Eight tubes are squeezed by rollers that two discs carry round this part, at up to 600 rpm in either direction, with 1.9 N m at most from the motor. Distances run from its rear tip: a coupling with a 3.3 mm slot takes the first 6.5 mm, bearings of 10 mm bore and 5 mm width stop at 18.8 and 94.2, and the discs, of 12 mm bore, have hubs that stop at 26.15 and 86.85. Cross pins of 2.5 mm at 24.35 and 88.65 must hold both discs at the same angle; the rollers leave a free circle of 18 mm between the discs, and the front end, at 100, has to drive a further pump head. A split tube can wet it; 200 a year.

Everything slides on from the two ends, so the diameters rise towards the middle: 10 for the bearings, 12.03 for the discs and 14 for the body. Each step is the stop for the next piece. The body keeps 2 mm clear of the rollers.

It is turned from stainless 303, since a leaking tube would rust plain steel, and its four seats are ground. The disc seats are 0.03 mm over size for a press fit. Both pin holes are drilled in one jig, which puts the two discs in line and so keeps the rollers parallel.

The rear end is milled to a tang 3 mm thick and 8 long. Its 0.3 mm of play in the slot takes up a small offset of the motor. At 1.9 N m the shear stress in it is about 1,900/(0.27 x 9.5 x 3²) = 82 MPa. A slot 3.3 mm wide and 3 deep across the front end drives the further head, whose shaft has the same tang. In a slot of 3 mm that tang would find no play and jam at the least offset, so the slot is as wide as the coupling's. Its ends are closed by the 10 mm bore of the front bearing to within 0.8 mm of the tip, and a tang 10 wide would have no play along it either. So the first 3 mm of the tang are turned down to 9.7 mm diameter, which gives 0.3 mm of play both ways. If all 1.9 N m passed through this narrower tip, the stress there would be 1,900/(0.27 x 9.2 x 3²) = 85 MPa.

The part in build123d (millimetres):

```python
"""Rotor shaft, along z; its rear tip lies at z = -2.5, so the brief's distances are z + 2.5."""

import math
from build123d import *

UP = (0, 0, 1)
RIGHT = (1, 0, 0)
ABOVE, BELOW = (Align.CENTER, Align.CENTER, Align.MIN), (Align.CENTER, Align.CENTER, Align.MAX)
SIDES = (-1, 1)
GRIP = 0.02
END_T, SPAN, ADAPTOR_T = 10, 68, 10
REAR_FACE = ADAPTOR_T + END_T
FRONT_FACE = REAR_FACE + SPAN
BEARING_D = 10
DISC_T = 2.2
DISC_BORE = 12
DISC_HUB_L = 4
DISC_ROOM = 3.7
KEY_D = 2.5
KEY_IN = 1.8
SHAFT_D, SHAFT_PRESS, SHAFT_END = 14, 0.03, FRONT_FACE + END_T - 0.5
SHAFT_SLOT = (3.3, 3)  # width, depth: drives a second head, whose tang has the same play here as in the coupling
TANG_Z = -2.5
TANG_L = 8
TANG_T = 3
TANG_TIP = (9.7, 3)  # diameter, length: has play in the front bearing's bore, which closes the ends of such a slot
ROLLER_L = SPAN + 0.6
RACE_W = 3
RACE_FLANGE_T = 0.6
ROLLER_FLOAT = 0.3


def at(point, way=UP, across=None):
    """A place whose z points that way."""
    return Plane(point, x_dir=across, z_dir=way).location


def places(way, level, points):
    """Places on the face that looks that way at that level; a point gives the two other coordinates in order."""
    axis = [abs(v) for v in way].index(1)
    return [at((*p[:axis], level, *p[axis:]), way) for p in points]


def on(way, level, points):
    return Locations(*places(way, level, points))


def bore(d, depth):
    Cylinder(d / 2, depth, align=BELOW, mode=Mode.SUBTRACT)


def outline(points):
    """A polygon; a third number rounds that corner."""
    with BuildSketch() as sketch:
        Polygon(*[p[:2] for p in points], align=None)
        for p in points:
            if len(p) > 2 and p[2]:
                fillet(sketch.vertices().sort_by_distance((*p[:2], 0))[0], p[2])
    return sketch.sketch


def turned(profile):
    """A half section of (diameter, z), ready to revolve about z."""
    return Plane.XZ * outline([(d / 2, z) for d, z in profile])


MID_SPAN = REAR_FACE + SPAN / 2
RACE_Z = [MID_SPAN + s * (ROLLER_L / 2 + RACE_W - RACE_FLANGE_T) for s in SIDES]  # where the flanges of the rollers' bearings face the discs
DISC_Z = [z - s * (ROLLER_FLOAT / 2 + DISC_T) for s, z in zip(SIDES, RACE_Z)]  # the discs' faces that look at each other
HUB_Z = [z - s * DISC_HUB_L for s, z in zip(SIDES, DISC_Z)]
KEY_Z = [z + s * KEY_IN for s, z in zip(SIDES, HUB_Z)]
SHOULDER_Z = (REAR_FACE - DISC_ROOM, FRONT_FACE + DISC_ROOM)


def shaft_end(tip, shoulder, disc):
    """Diameter and z along one end of the rotor shaft: bearing seat, disc seat and the shoulder of its body."""
    way, seat = math.copysign(0.3, disc - tip), DISC_BORE + SHAFT_PRESS
    return [(BEARING_D - 0.6, tip), (BEARING_D, tip + way), (BEARING_D, shoulder), (seat - 0.6, shoulder), (seat, shoulder + way), (seat, disc), (SHAFT_D, disc)]


SHAFT_REAR, SHAFT_FRONT = shaft_end(TANG_Z, SHOULDER_Z[0], HUB_Z[0]), shaft_end(SHAFT_END, SHOULDER_Z[1], HUB_Z[1])
SHAFT_REAR[:2] = [(TANG_TIP[0] - 0.6, TANG_Z), (TANG_TIP[0], TANG_Z + 0.3), (TANG_TIP[0], TANG_Z + TANG_TIP[1]), (BEARING_D, TANG_Z + TANG_TIP[1] + 0.15)]  # the tang's tip, and a lead for the bearing

with BuildPart() as shaft:
    revolve(turned([(0, TANG_Z), *SHAFT_REAR, *SHAFT_FRONT[::-1], (0, SHAFT_END)]), Axis.Z)
    with Locations(*[(0, s * (TANG_T + BEARING_D) / 2, TANG_Z) for s in SIDES]):
        Box(BEARING_D, BEARING_D, TANG_L, align=ABOVE, mode=Mode.SUBTRACT)
    with Locations((0, 0, SHAFT_END)):
        Box(BEARING_D, *SHAFT_SLOT, align=BELOW, mode=Mode.SUBTRACT)
    with on(RIGHT, SHAFT_D / 2, [(0, z) for z in KEY_Z]):
        bore(KEY_D - GRIP, SHAFT_D)

result = shaft.part
```
